Each rotor motor on our quadcopter has to sit on top of a 10 mm square tube, and the motor is far wider than the tube. Design what goes between them. The motor's base is 25.6 mm across, with four M3 threads 3.5 mm deep: two 16 mm apart along the tube and two 19 mm apart across it. The motor's 3 mm shaft and the 7 mm bearing round it end flush with the base's underside. The tube has 3.4 mm through-holes that line up with the first pair. The motor's axis is the datum for all of these and lies over the tube's centreline. Thrust is 8.5 N upward and torque peaks at 0.15 N m. It flies indoors. Eight a year.

Only the pair of threads along the tube lies over it. The other two are 9.5 mm to each side, past the tube's edge at 5 mm, so they need a plate to pull against. A flat disc does it, laser-cut from 6061 aluminium and anodised.

At 28 mm across it carries the whole 25.6 mm base. All four holes are 3.4 mm. The side screws come up from below, and their 5.5 mm heads clear the tube by 1.75 mm. The long pair passes through tube and disc, so one set of screws holds motor, mount and tube together.

The thickness follows from the threads. With 3 mm of plate, a standard 6 mm screw enters the base by 3 mm and stops short of its 3.5 mm depth. There is a 6.5 mm hole in the middle, so that the turning shaft and the bearing's inner ring don't rub on the plate.

The part in OpenSCAD (millimetres):

```openscad
// Motor mount.

$fn = 96;

m3_clear = 3.4;
motor_holes = [16, 19];  // M3 cross of a 2212 motor
mount_d = 28;
mount_t = 3;
mount_hole = 6.5;

eps = 0.01;

module motor_holes() {
    for (s = [-1, 1]) {
        translate([s * motor_holes[0] / 2, 0, -eps])
            cylinder(d = m3_clear, h = mount_t + 2 * eps);
        translate([0, s * motor_holes[1] / 2, -eps])
            cylinder(d = m3_clear, h = mount_t + 2 * eps);
    }
}

module mount() {
    difference() {
        cylinder(d = mount_d, h = mount_t);
        translate([0, 0, -eps])
            cylinder(d = mount_hole, h = mount_t + 2 * eps);
        motor_holes();
    }
}

mount();
```
